Two wire clamps in a terminal block stand 42.6 mm apart, and this part carries 24 A between them. Take the left clamp's screw axis as datum.

- **Clamps:** each has a steel loop round the part, 2.85 mm wide inside and 5.4 mm long, centred on its axis. The screw's 2.3 mm tip presses on top with up to 1,000 N. The loop's floor presses the wire from below with cross ribs at 0.8 mm pitch, one of them on the axis.
- **Housing:** a straight plastic channel 4.45 mm deep, cut to your thickness. It supports the part from 2.85 mm inboard of each axis. Beyond each axis there is 4 mm of room, less a 0.3 mm rib on each end wall that centres the part.
- **Bridge:** a pin passes down through a 2.4 x 1.3 mm opening, long side along the part, centred at 6.4 mm.

A fitter may lean on either screw with 100 N. We make 1,000,000 a year.

The fitter's push sets the thickness. The push acts 2.85 mm beyond the support, and the end can be only 2.7 mm wide inside the loop. At 1.52 mm thick the stress is 100 x 2.85/(2.7 x 1.52²/6) = 274 MPa, so I choose hard CuCr1Zr strip with 450 MPa yield, stamped and tinned. The screw tip adds 1,000/4.15 = 241 MPa of bearing pressure, which the strip also stands.

Between the clamps the bar widens to 4.3 mm. That leaves 1.5 mm webs beside the pin opening, about one thickness, so the punching stays simple.

Six V-grooves, 0.15 mm deep, cross the underside at each end. They are set half a pitch off the axis, so the loop's ribs meet the lands between them. The smallest section, at a groove, carries 24/(2.7 x 1.37) = 6.5 A/mm². Overall length is 50 mm.

The part in FreeCAD (millimetres):

```python
"""Middle bar of three. x = 0 is 18.6 to the right of the left clamp's screw axis; z = 0 is the underside."""

import FreeCAD as App
import Part
from FreeCAD import Vector

SCREW_X = 36
SET_BACK = {-1: 17.4, 1: 12}  # how much further in each level's screws stand than those of the level below, left and right
CORNER = 0.3
BAR_T, BAR_W = 1.52, 4.3
TONGUE_W, TONGUE_OUT, TONGUE_IN = 2.7, 3.7, 3.1  # its tip and its root, from the screw
BRIDGE, WINDOW = 6.4, (2.4, 1.3)  # pin opening: its centre, inboard of the left screw, and its size
TOOTH_PITCH, TOOTH_H, BAR_GROOVES = 0.8, 0.15, 6  # ribs of the loop's floor meet the lands between a tongue's grooves


def screw_x(level, side):
    return side * (SCREW_X - level * SET_BACK[side])


def bridge_x(level):
    return screw_x(level, -1) + BRIDGE


def slot(length, width, height):
    """A slot along x, centred on the origin and standing on z = 0."""
    r = width / 2
    x = length / 2 - r
    edges = [
        Part.LineSegment(Vector(-x, -r, 0), Vector(x, -r, 0)).toShape(),
        Part.Arc(Vector(x, -r, 0), Vector(x + r, 0, 0), Vector(x, r, 0)).toShape(),
        Part.LineSegment(Vector(x, r, 0), Vector(-x, r, 0)).toShape(),
        Part.Arc(Vector(-x, r, 0), Vector(-x - r, 0, 0), Vector(-x, -r, 0)).toShape(),
    ]
    return Part.Face(Part.Wire(edges)).extrude(Vector(0, 0, height))


def serration(count, width):
    """V-shaped teeth across the wire, half above and half below z = 0."""
    teeth = []
    for i in range(count):
        x = (i - (count - 1) / 2) * TOOTH_PITCH
        corners = [(x + TOOTH_H, 0), (x, TOOTH_H), (x - TOOTH_H, 0), (x, -TOOTH_H)]
        points = [Vector(px, -width / 2, pz) for px, pz in corners]
        profile = Part.Face(Part.makePolygon(points + points[:1]))
        teeth.append(profile.extrude(Vector(0, width, 0)))
    return teeth


def bar_plan(left, right):
    """Half the outline (x, y) of a bar between two screws."""
    end = [(TONGUE_OUT, TONGUE_W / 2), (-TONGUE_IN, TONGUE_W / 2), (-TONGUE_IN, BAR_W / 2)]
    return [(left - u, y) for u, y in end] + [(right + u, y) for u, y in end[::-1]]


level = 1

half, grooves = bar_plan(screw_x(level, -1), screw_x(level, 1)), serration(BAR_GROOVES, BAR_W)
outline = [Vector(x, y, 0) for x, y in half + [(x, -y) for x, y in half[::-1]]]
bar = Part.Face(Part.makePolygon(outline + outline[:1])).extrude(Vector(0, 0, BAR_T))
bar = bar.makeFillet(CORNER, [e for e in bar.Edges if e.BoundBox.ZLength > BAR_T / 2])

window = slot(*WINDOW, BAR_T + 2).translated(Vector(bridge_x(level), 0, -1))
bar = bar.cut(window)
for side in (-1, 1):
    bar = bar.cut([tooth.translated(Vector(screw_x(level, side), 0, 0)) for tooth in grooves])

result = bar
Part.show(result)
```
